A high-speed spindle stands on four posts, and this part joins those posts to a 3 mm sheet tray. Datum: spindle axis and the tray's top face, mm.

The posts are 20 across with M6 threads in their ends, at (±50,±50). Screws come up through the tray: M5 at (±52,0) and (0,±52), and two more M5 at (-35,-35) and (35,35) that also hold a cover under the tray. Four long M6 screws pass straight through to the deck above at (±34,±50). A vacuum joint 76 across must come out downward on the axis.

Load: the spindle and stand weigh about 3 kg. A badly centred wafer adds 15 N, turning at up to 10,000 rpm, 211 above the tray, or about 3 N m. Free floor: x ±68, y -76 to 79. Dry, indoors. 300 a year.

The 3 N m rocks the posts, and a 3 mm sheet alone would flex under them. A 10 mm plate is (10/3)³ = 37 times as stiff for the same width, so I use S235 of that thickness, 130 mm square with 15 mm corners. That leaves 5 mm outside the posts. Steel also puts nearly 0.9 kg low in the machine.

The outline and the 80 mm opening are laser cut; the opening clears the vacuum joint by 2 mm all round. The post screws enter from below, and the plate must lie flat on the tray, so their heads are countersunk 0.2 mm under the face. The six M5 holes are tapped through the plate, which gives plenty of thread without nuts that nobody could reach. The long deck screws get 6.6 mm clearance holes, with about 6 mm of steel left beside the countersinks. All holes are finished from below in one jig, and the plate is zinc plated.

CAD program (build123d, mm):

```python
"""Drive base. Stiffens the tray under the posts."""

from math import cos, radians, sin
from build123d import *

CLEAR = {3: 3.4, 4: 4.5, 5: 5.5, 6: 6.6}  # ISO 273 medium
HEAD_DROP = 0.2  # countersunk heads lie so far under the face
COUNTERSINK = {d: 2.24 * d + 2 * HEAD_DROP for d in (4, 6)}  # ISO 10642
HATCH_D = 80
COVER_W = 86
COVER_R = 8
BASE_W, BASE_T, BASE_R = 130, 10, 15
POST_PITCH = 100
POSTS = [(x * POST_PITCH / 2, y * POST_PITCH / 2) for y in (-1, 1) for x in (-1, 1)]
BASE_SCREW_R = 52
DECK_SCREW_X = 34
DECK_SCREWS = [(x * DECK_SCREW_X, y * POST_PITCH / 2) for y in (-1, 1) for x in (-1, 1)]
CUT = Mode.SUBTRACT
UP, DOWN, FRONT, BACK, LEFT, RIGHT = (0, 0, 1), (0, 0, -1), (0, -1, 0), (0, 1, 0), (-1, 0, 0), (1, 0, 0)


def facing(way, x, y, z):
    """A place whose z axis points that way."""
    turns = {UP: (0, 0, 0), DOWN: (180, 0, 0), FRONT: (90, 0, 0), BACK: (-90, 0, 0), LEFT: (0, -90, 0), RIGHT: (0, 90, 0)}
    return Location((x, y, z), turns[way])


def bolt_circle(radius, start=0, count=4):
    return [(radius * cos(radians(start + k * 360 / count)), radius * sin(radians(start + k * 360 / count))) for k in range(count)]


BASE_SCREWS = bolt_circle(BASE_SCREW_R)
COVER_SCREWS = [(k * (COVER_W / 2 - COVER_R),) * 2 for k in (-1, 1)]

with BuildPart() as base:
    with BuildSketch():
        RectangleRounded(BASE_W, BASE_W, BASE_R)
        Circle(HATCH_D / 2, mode=CUT)
    extrude(amount=BASE_T)
    with Locations([facing(DOWN, x, y, 0) for x, y in POSTS]):
        CounterSinkHole(CLEAR[6] / 2, COUNTERSINK[6] / 2, counter_sink_angle=90)
    with Locations(BASE_SCREWS + COVER_SCREWS):
        Hole(5 / 2)  # tapped M5
    with Locations(DECK_SCREWS):
        Hole(CLEAR[6] / 2)

result = base.part
```
